- Passes a latch motor's torque to a floating disc and works two limit switches.
- Datum: the motor's axis, z = 0 on the shelf that carries the motor; 0° points to the rear, with the latch at mid-turn.
- Motor shaft: 5 mm in diameter, with a flat 2 mm from the axis; it ends at z = 5.
- Floating disc: 12 mm in diameter, underside at z = 5.5, with a slot across it, 3.05 mm wide and 1.8 deep, with a 0.3 mm lead-in along its mouth, square to the 0° line. It must be free to slide along the slot.
- Switch rollers, 4.8 mm in diameter, between z = 1.6 and 4.2, about 62° either side of the rear. Free, they reach to 6.2 mm from the axis; the switches open at 7.7 and bottom at 8.2.
- Each switch must open before 45° of turn and stay open to the stop at 52°.
- Torque: 0.8 N m peak.
- Quantity: 100 a year.

With only 5.5 mm between shelf and disc, one piece has to be both cam and coupling half. I mill it from 6061 and anodise it, for a hard face under the rollers.

The barrel is 12 mm in diameter, so its 6 mm radius just misses the free rollers. A lobe at the rear rises to 8 mm, between the switches' opening point and their end of travel. Straight flanks, tangent to the barrel, lift the roller smoothly, and the switch opens at 43.5°. The crest is 22° wide and keeps it pressed up to the stop.

The body is 5 mm high and starts 0.5 mm above the shelf. On top stands a tenon, 11.5 x 3 mm and 1.7 high. The through bore splits it into two lugs; at 0.8 N m each carries about 103 N, or 20 MPa on its flank.

An M3 set screw bears on the shaft's flat.

CAD program (OpenSCAD, mm):

```openscad
// Coupling. Here z = 0 is its underside, 0.5 mm above the shelf, and +y points to the rear.

$fn = 96;

MOTOR_SHAFT_D = 5;
COUPLING_D = 12;
COUPLING_L = 5;
LOBE_R = 8;
LOBE_HALF = 11;
TENON_L = 11.5;
TENON_W = 3;
TENON_H = 1.7;
LEAD_IN = 0.3;
MOTOR_SCREW_D = 3;
MOTOR_SCREW_DEPTH = 4.5;
eps = 0.1;

function polar(r, angle) = [r * cos(angle), r * sin(angle)];

// The cam, with its lobe behind.
module coupling_outline() {
    hull() {
        circle(d = COUPLING_D);
        polygon([
            [0, 0],
            for (a = [-LOBE_HALF : LOBE_HALF]) polar(LOBE_R, 90 + a)
        ]);
    }
}

module bore() {
    r = MOTOR_SHAFT_D / 2;
    translate([0, 0, -eps]) {
        cylinder(r = r, h = COUPLING_L + TENON_H + 2 * eps);
        cylinder(r1 = r + LEAD_IN + eps, r2 = r, h = LEAD_IN + eps);
    }
}

module motor_screw_hole() {
    translate([COUPLING_D / 2 - MOTOR_SCREW_DEPTH, 0, COUPLING_L / 2])
        rotate([0, 90, 0])
            cylinder(d = MOTOR_SCREW_D, h = MOTOR_SCREW_DEPTH + eps);
}

module coupling() {
    difference() {
        union() {
            linear_extrude(COUPLING_L) coupling_outline();
            translate([-TENON_L / 2, -TENON_W / 2, 0])
                cube([TENON_L, TENON_W, COUPLING_L + TENON_H]);
        }
        bore();
        motor_screw_hole();
    }
}

coupling();
```
